A pressed cap covers the resolver at the back of a servo motor, and the joint under its rim must keep out dust and splashes to IP54. Please design the seal.

All sizes are from the shaft axis. The seat is a flat machined face in a recess 112.5 mm across. Three 8 mm screw pockets on an 83 mm circle interrupt it. The cap's rim is 103.5 mm across, and its flat underside begins at 89 mm. Four M3 screws on a 95.5 mm circle, at 45° and every 90° from there, pull the cap down into blind threads. The cap's height allows 0.8 mm for the squeezed seal. The seat reaches about 110 °C, and the cap comes off for service. We build 1,500 motors a year.

At 110 °C ordinary nitrile rubber would harden early, so I take FKM. A flat ring is enough for IP54, and a steel-rule die cuts it with its holes in one stroke. That tool is cheap enough for 1,500 a year.

The sheet is 1 mm thick. Squeezed to 0.8 mm it gives 20%, which takes up small waves in a pressed rim.

The ring is 85 mm inside and 105 mm outside, so it shows 0.75 mm beyond the rim all round and can be seen to lie straight. The rim presses it from 89 mm outward. The screw pockets end at 91 mm, so 6 mm of pressed width still lies outside them. At the 3.4 mm screw holes the narrowest pressed strip, on the inner side, is about 1.5 mm. The screws also hold the ring in place.

The model, in OpenSCAD:

```openscad
// Cap gasket.

$fn = 96;

cap_pcd = 95.5;
cap_screws = 4;
gasket_t = 1;
cap_gasket_id = 85;
cap_gasket_od = 105;
clear_m3 = 3.4;
eps = 0.01;

// Round holes on a pitch circle, from z upward.
module holes(pcd, count, start, d, z, depth) {
    for (k = [0 : count - 1])
        rotate([0, 0, start + 360 * k / count])
            translate([pcd / 2, 0, z - eps])
                cylinder(d = d, h = depth + 2 * eps);
}

module sleeve(bore, outside, length) {
    difference() {
        cylinder(d = outside, h = length, $fn = 192);
        translate([0, 0, -eps])
            cylinder(d = bore, h = length + 2 * eps, $fn = 192);
    }
}

difference() {
    sleeve(cap_gasket_id, cap_gasket_od, gasket_t);
    holes(cap_pcd, cap_screws, 45, clear_m3, 0, gasket_t);
}
```
